The column is the fixed post of a pallet labelling machine. A carriage with printer and arm is clamped to it, and its height is set once.

- Lower end (datum) stands on a steel foot plate and is welded to it and to four gussets 100 mm high. A cap is welded on at 1,859 mm.
- Four split clamps with a 160 mm bore grip it, the lowest at up to 1,135 mm. They must slide when slackened, without spoiling the surface.
- Two stop blocks sit on one vertical line, at 246 and 688 mm, each held by one M6 screw from outside. The inside can't be reached after welding.
- The carriage weighs about 750 N. As the arm unfolds, the bending moment changes by 100 N m. The arm's tip, 1.49 m away, may sink by at most 0.5 mm through the column's bending.
- Indoors, dusty. 100 a year.

Clamps, cap and foot fix the outside at 160 mm and the length at 1,859 mm. Wall and material are left to choose.

I take 160 x 4 mm stainless tube, sawn to length and brushed. Clamps that slide on paint would scrape it off and leave bare steel to rust; stainless needs no coating.

Stiffness is ample. The section has I = 5.97 million mm⁴, so 100 N m over 1,135 mm tilts the clamp by 100,000 x 1,135/(193,000 x 5.97 million) = 0.0001 rad. At 1.49 m that is 0.15 mm.

A 2 mm wall would also stay under 0.5 mm, but the stop blocks decide against it. Their M6 threads must sit in the wall itself, as no nut can be placed inside. With a pitch of 1 mm, 4 mm gives four turns and 2 mm only two. Both holes are tapped straight through the wall on one line, so the tube needs no turning between them.

The model, in build123d:

```python
"""Column."""

from build123d import *

FOOT_T = 15
COLUMN_D, COLUMN_WALL, COLUMN_TOP = 160, 4, 1874
STOP_LEVELS = (703, 261)
UP = (Align.CENTER, Align.CENTER, Align.MIN)
CUT = Mode.SUBTRACT


def on(face, level, spots):
    """Places on a face, with z pointing out of it. A spot gives the other two coordinates, in the order x, y, z."""
    axis, out = "XYZ".index(face[1]), 1 if face[0] == "+" else -1
    return [Plane(origin=(*spot[:axis], level, *spot[axis:]), x_dir=(0, 1, 0) if axis == 0 else (1, 0, 0), z_dir=[out * (k == axis) for k in range(3)]).location for spot in spots]


def half_section(points):
    """Half of a turned piece's section: (diameter, z), or (diameter, z, chamfer)."""
    line = []
    for k, point in enumerate(points):
        here = Vector(point[0] / 2, 0, point[1])
        ways = [(Vector(points[j % len(points)][0] / 2, 0, points[j % len(points)][1]) - here).normalized() for j in (k - 1, k + 1)]
        line += [here + way * point[2] for way in ways] if len(point) > 2 else [here]
    return Face(Wire.make_polygon(line))


def sink(places, steps):
    """A stepped hole at each place: (diameter, depth) from the mouth down."""
    tool = Solid.revolve(half_section([(0, 0), *[(d, -depth) for d, depth in steps], *([(0, -steps[-1][1])] if steps[-1][0] else [])]), 360, Axis.Z)
    with Locations(*places):
        add(tool, mode=CUT)


def drill(places, d, depth, point=False):
    sink(places, [(d, 0), (d, depth), *([(0, depth + 0.3 * d)] if point else [])])


def tap_through(places, m, depth):
    drill(places, m, depth)


with BuildPart() as column:
    Cylinder(COLUMN_D / 2, COLUMN_TOP - FOOT_T, align=UP)
    Cylinder(COLUMN_D / 2 - COLUMN_WALL, COLUMN_TOP - FOOT_T, align=UP, mode=CUT)
    tap_through(on("+X", COLUMN_D / 2, [(0, z - FOOT_T) for z in STOP_LEVELS]), 6, 2 * COLUMN_WALL)

result = column.part
```
